A sander's stand has four splayed legs. This rail ties two of them together, about halfway down.

- The datum is the midpoint between its two bolts, on the legs' inner faces. These lie in one plane that leans 10.5 degrees, feet outward.
- One M8 carriage bolt at each end, 451 mm apart. It comes from outside through the 2 mm leg; its square neck is 8.2 mm wide and 3.5 mm long. A flange nut 17 mm across goes behind.
- The legs are angles. At bolt height each starts to curve into its other flange 25 mm outside the bolt's centre. This line runs outward by 0.18 mm for each mm down the face.
- Pull along the rail: 70 N.
- A boot may push the middle inward with 100 N; it should bend less than 2 mm.
- Dry workshop, with dust and knocks.
- 6,000 a year.

The 70 N pull is small; the boot decides the section. A flat strip 51 x 2 mm has a second moment of area of only 34 mm⁴ and would bend 27 mm under 100 N. Folding a 14 mm flange inward along its top raises this to about 1,270 mm⁴, and the rail bends 0.7 mm, or about 1.5 mm with the angle's sideways give and twist.

That makes it a simple angle in 2 mm DC01. At 6,000 a year a die that pierces and blanks in one stroke pays, followed by one fold on the brake and powder coating.

The bolt's neck is 3.5 mm long and the leg takes up 2 mm, so the neck reaches 1.5 mm into the rail. Its holes are therefore square too, 9 mm wide. They lie 23 mm below the folded edge, which leaves room for the nut's flange. The web's ends slant with the legs and stop 11.5 mm outside the bolts, well clear of the legs' bends.

The part in CadQuery (millimetres):

```python
"""Lower front rail, as it stands: z is up and -y is outward.

Its origin is in the middle of the top edge of the stand's front face, whose skin lies 2 mm outside the legs.
The brief's datum, midway between the bolts, is at (0, -64.6, -370.4).
"""

from math import cos, radians, sin
import cadquery as cq

STAND_X = 188
SPLAY = 10.5
STAND_T = 2
SPLAY_SIN, SPLAY_COS = sin(radians(SPLAY)), cos(radians(SPLAY))
SLOPE = cq.Plane(origin=(0, 0, 0), xDir=(1, 0, 0), normal=(0, -SPLAY_COS, SPLAY_SIN))
LOW_RAIL_DOWN, LOW_RAIL_H, LOW_FLANGE, LOW_RAIL_IN = 353, 51, 14, 19.5
LOW_BOLT = (31, 376)
NECK_HOLE = 9


def on_slope(inward, down):
    """A point of a stand face, from the face's upper left corner."""
    return (inward - down * SPLAY_SIN, -down)


def slope_section(depth, z):
    """(y, z) of the stand's front face at height z, depth under its skin."""
    return (depth / SPLAY_COS + z * SPLAY_SIN / SPLAY_COS, z)


half = STAND_X
depth = 2 * STAND_T
top = -LOW_RAIL_DOWN * SPLAY_COS
down = LOW_RAIL_DOWN + LOW_RAIL_H

# angle section, bent to an inside radius of the sheet thickness
knee = slope_section(depth, top)
foot = slope_section(depth, -down * SPLAY_COS)
inner_knee = (knee[0] + STAND_T * SPLAY_COS / (1 + SPLAY_SIN), top - STAND_T)
length = 2 * (half + down)
rail = (
    cq.Workplane("YZ", origin=(-length / 2, 0, 0))
    .polyline([
        (knee[0] + LOW_FLANGE, top),
        knee,
        foot,
        (foot[0] + STAND_T * SPLAY_COS, foot[1] - STAND_T * SPLAY_SIN),
        inner_knee,
        (knee[0] + LOW_FLANGE, top - STAND_T),
    ])
    .close()
    .extrude(length)
    .edges(cq.selectors.NearestToPointSelector((0, *knee)))
    .fillet(2 * STAND_T)
    .edges(cq.selectors.NearestToPointSelector((0, *inner_knee)))
    .fillet(STAND_T)
)

# ends, square at the flange and following the splay below it
start = LOW_RAIL_DOWN + 2 * STAND_T
shoulder = on_slope(LOW_RAIL_IN, start)
edge = [(shoulder[0], LOW_FLANGE - start), shoulder, on_slope(LOW_RAIL_IN, down + 5)]
face = (
    cq.Workplane(SLOPE)
    .workplane(offset=-2 * LOW_FLANGE)
    .polyline([(x - half, y) for x, y in edge] + [(half - x, y) for x, y in edge[::-1]])
    .close()
    .extrude(4 * LOW_FLANGE)
)

# square holes for the bolt necks
bolt_x, bolt_y = on_slope(*LOW_BOLT)
necks = (
    cq.Workplane(SLOPE)
    .workplane(offset=-2 * LOW_FLANGE)
    .pushPoints([(bolt_x - half, bolt_y), (half - bolt_x, bolt_y)])
    .rect(NECK_HOLE, NECK_HOLE)
    .extrude(4 * LOW_FLANGE)
    .edges(cq.selectors.ParallelDirSelector(SLOPE.zDir))
    .fillet(1)
)

result = rail.intersect(face).cut(necks)
```
